- Inboard half of a split wheel; together with the outer half it holds a 4.00-8 tyre and its tube.
- Datum: the tyre's middle plane, z outward.
- Tyre: 203 mm bead seat, inboard bead face at z = -35. It must go on by hand, without levers.
- Outer half: its joint face lies at z = 24, on five spokes 45 mm wide with open windows between them. A ring of 196 mm bore projects from it to z = 22. It has five M6 threads on a 170 mm circle, one in each spoke.
- The wheel's hub, 84 mm in diameter, passes through the middle.
- The gearbox face stands at z = -67 and does not turn.
- At 2 bar the tyre pushes the two halves apart with about 8 kN.
- Wet ground, grit.
- Yearly need: two.

The tyre has to slide on, so one end must be plain: a drum of 203 mm with a flange only on the inboard side, tapering slightly at the joint. The flange ends at z = -39, which leaves 28 mm to the gearbox.

I turn it from aluminium 6061-T6 and drill the five holes in a jig. The drum's wall is 3.5 mm. At the joint a web 7 mm thick runs inward to a 152 mm bore, which carries the screws and clears the hub easily. The 8 kN reaches the web at the drum's wall, about 15 mm outside the screw circle. That is 120 Nm. The outer half backs the web only at its five spokes, which less the holes leaves some 190 mm to take it: about 77 MPa in the web, or 84 MPa if all of it were as thin as under the warning's letters, either way under a third of what 6061-T6 yields at. Each screw takes 1.6 kN, or a little over 4 kN if the web levers on its inner edge, which an M6 still bears.

Whoever undoes these screws with the tyre still pumped up lets the halves fly apart under those 8 kN. So "LET THE AIR OUT FIRST" stands beside the screw heads, engraved in the web's inboard face between two screw holes in letters 5 mm high and 0.3 mm deep. The line is some 80 mm long, and its cutter has to reach 56 mm into the drum. White paint is rubbed into the letters after the black coat, which would otherwise hide them.

A short spigot of 195.92 mm enters the outer half's ring, so the two bead seats run true to each other and the screws need not locate anything. A black coat of paint keeps off the wet; the spigot and the joint face are masked, as the spigot's play of 0.04 mm a side leaves no room for it.

The model, in CadQuery:

```python
"""Front inner rim."""

import cadquery as cq

FRONT = dict(r=196, wide=100, y=305, inch=8, seat=101.5, flange=111, bead=35, back=26, crown=46, spoke=45, root=18, blocks=44, hub=42, split=170)
SPOKES = 5
RIM_WALL = 3.5
RIM_LIP = 4
RIM_WEB, RIM_PILOT = 7, 2  # the inner half of each rim is screwed to the spokes
CLEAR = {2: 2.4, 3: 3.4, 4: 4.5, 5: 5.5, 6: 6.6, 8: 9}


def turn(points):
    """Revolves the half section (r, z) about z."""
    return cq.Workplane("XZ").polyline(points).close().revolve(360, (0, 0, 0), (0, 1, 0))


w = FRONT

inside, edge, split_z, web = w["seat"] - RIM_WALL, w["bead"] + RIM_LIP, w["back"] - 2, w["split"] / 2 - 9
step, back = split_z - RIM_PILOT - 0.1, split_z - RIM_WEB
piece = turn([(inside + 1, -edge), (w["flange"] - 1, -edge), (w["flange"], 1 - edge), (w["flange"], -w["bead"]), (w["seat"], -w["bead"]), (w["seat"], step - 3), (w["seat"] - 1.2, step),
              (inside - 0.04, step), (inside - 0.04, split_z - 0.4), (inside - 0.44, split_z), (web + 0.5, split_z), (web, split_z - 0.5), (web, back + 0.5), (web + 0.5, back),
              (inside - 2, back), (inside, back - 2), (inside, 1 - edge)])

rim_screws = (
    cq.Workplane("XY", origin=(0, 0, back))
    .polarArray(w["split"] / 2, 0, 360, SPOKES)
    .circle(CLEAR[6] / 2)
    .extrude(RIM_WEB)
)
piece = piece.cut(rim_screws)

# the warning, midway between two screws and read from inboard
warning = (
    cq.Workplane(cq.Plane(origin=(-(web + 5), 0, back), xDir=(0, -1, 0), normal=(0, 0, -1)))
    .text("LET THE AIR OUT FIRST", 7, -0.3)  # capitals 5 high
)

result = piece.cut(warning)
```
